A 62 g quadcopter lands on four hollow legs. Each needs a soft foot that won't mark a polished table.

- The leg ends in a flat face 7.4 mm across, with a 3 mm hole on its axis. Three slots, 2 mm wide, notch the face's rim 1.2 mm deep. The floor round the hole is 2.2 mm thick.
- Above that floor the leg is hollow, 5.4 mm across, with 4 mm of free height.
- The table lies 6 mm below the leg's end face.
- The foot goes in from below by hand and stays in without any further part.
- It may be pushed with 10 N in use.
- 800,000 are needed a year.

TPE is soft enough for the table and stretches enough to hold itself in. I mould it as one solid round piece, parted through its axis so that the barb comes free.

A 3 mm stem fills the hole. Above the 2.2 mm floor it swells by 0.35 mm all round into a barb, then tapers to 2.4 mm across, so it finds the hole and, wetted, can be pushed through. The barb starts at the floor and reaches its full width 0.05 mm above it, which leaves little play.

Below, a 7.2 mm flange covers nearly all of the leg's end and spreads the push over it. Two steps, 5.3 and 3.8 mm across, bring it down the 6 mm to the table, and the tip is rounded so that it can land at a slant.

The model, in CadQuery:

```python
"""Foot. Z points up along its axis; the origin lies 22 mm above the leg's end face, so the table is at z = -28."""

import cadquery as cq

FOOT_Z = -28
LEG_Z = -22
LEG_FLOOR = 2.2  # the socket of the foot
FOOT_STEPS = ((3.6, -23), (2.65, -24.8), (1.9, FOOT_Z))  # radius, lower end
FOOT_STEM_D, FOOT_BARB = 3, 0.35  # the solid barb is wetted and pushed through the leg's floor

(flange, flange_z), (step, step_z), (tip, tip_z) = FOOT_STEPS
stem, neck = FOOT_STEM_D / 2, LEG_Z + LEG_FLOOR

# half section (radius, z)
profile = [(0, tip_z), (tip - 0.04, tip_z), (tip, step_z), (step - 0.04, step_z), (step, flange_z), (flange - 0.03, flange_z), (flange, LEG_Z)]
profile += [(stem, LEG_Z), (stem, neck), (stem + FOOT_BARB, neck + 0.05), (stem + FOOT_BARB, neck + 0.6), (stem - 0.3, neck + 2.4), (0, neck + 2.4)]

section = (
    cq.Sketch()
    .polygon(profile + profile[:1])
    .vertices(cq.selectors.NearestToPointSelector((tip - 0.04, tip_z, 0)))
    .fillet(1.6)
    .reset()
    .vertices(cq.selectors.NearestToPointSelector((step - 0.04, step_z, 0)))
    .fillet(0.3)
    .reset()
    .vertices(cq.selectors.NearestToPointSelector((flange - 0.03, flange_z, 0)))
    .fillet(0.3)
    .reset()
)

foot = cq.Workplane("XZ").placeSketch(section).revolve(360, (0, 0, 0), (0, 1, 0))

result = foot
```
